Two lift-off hinges, 400 mm apart, carry the door of an indoor steel cabinet, and this is the half that stays on the cabinet's side; 6,000 are needed a year. The hinge axis is vertical, 6 mm outside the flat side wall, and the shut door's rim ends 7 mm in front of it. Behind the upper hinge's leaf the wall already holds the M5 clinch stud of the door's bonding strap, 22 mm behind the axis and 40 mm below the leaf's top; its head is flush outside and its thread stands inside. A 6 mm pin, knurled to 6.1 mm over this length, is pressed 55 mm down into the part from above, and its 10 mm collar rests on the part's top and carries the door, an estimated 4.3 kg with its middle 182 mm from the axis: up to 42 N downward if one hinge takes it all, and 42 × 182 / 400 = 19 N sideways.

A strip curled round the pin makes bearing seat and mounting flange in one piece, and 6,000 a year justify a small die. S235 curls without cracking and can be spot-welded to the cabinet, with which it is powder coated.

The thickness follows from the axis. It lies 6 mm from the wall and the pin's radius is 3 mm, so a 3 mm leaf runs straight from the curl along the wall without a joggle. The curl's outer radius is then 6 mm and clears the door's rim by 1 mm.

The curl goes three quarters of the way round. At 60 mm long it covers the pin's 55 mm with 5 mm to spare. The flat reaches 30 mm from the axis, which leaves 24 mm beyond the curl for welds. On the upper leaf they must lie at least 12 mm from the stud's middle, so that a 16 mm electrode passes its thread; the top 28 mm of the leaf are free for them. Even with the full 30 mm as lever, 19 N bends it with only 19 × 30 / (60 × 3² / 6) = 6 MPa.

CAD program (FreeCAD, mm):

```python
"""Body leaf."""

import math

import FreeCAD as App
import Part
from FreeCAD import Vector

DOOR_GAP = 3
HINGE_PIN = 6
HINGE_LONG = 60
BODY_LEAF = 30
BODY_LEAF_T = DOOR_GAP


def polar(radius, angle):
    """The point at radius along a ray."""
    a = math.radians(angle)
    return Vector(radius * math.cos(a), radius * math.sin(a), 0)


thickness = BODY_LEAF_T
length = BODY_LEAF

inner, outer = HINGE_PIN / 2, HINGE_PIN / 2 + thickness
start, middle, end = 90, 225, 360

outer_arc = Part.Arc(polar(outer, start), polar(outer, middle), polar(outer, end)).toShape()
plate = Part.makePolygon([
    polar(outer, end),
    Vector(outer, length, 0),
    Vector(inner, length, 0),
    polar(inner, end),
])
inner_arc = Part.Arc(polar(inner, end), polar(inner, middle), polar(inner, start)).toShape()
lip = Part.makeLine(polar(inner, start), polar(outer, start))

profile = Part.Wire([outer_arc, *plate.Edges, inner_arc, lip])
leaf = Part.Face(profile).extrude(Vector(0, 0, HINGE_LONG))

result = leaf
Part.show(result)
```
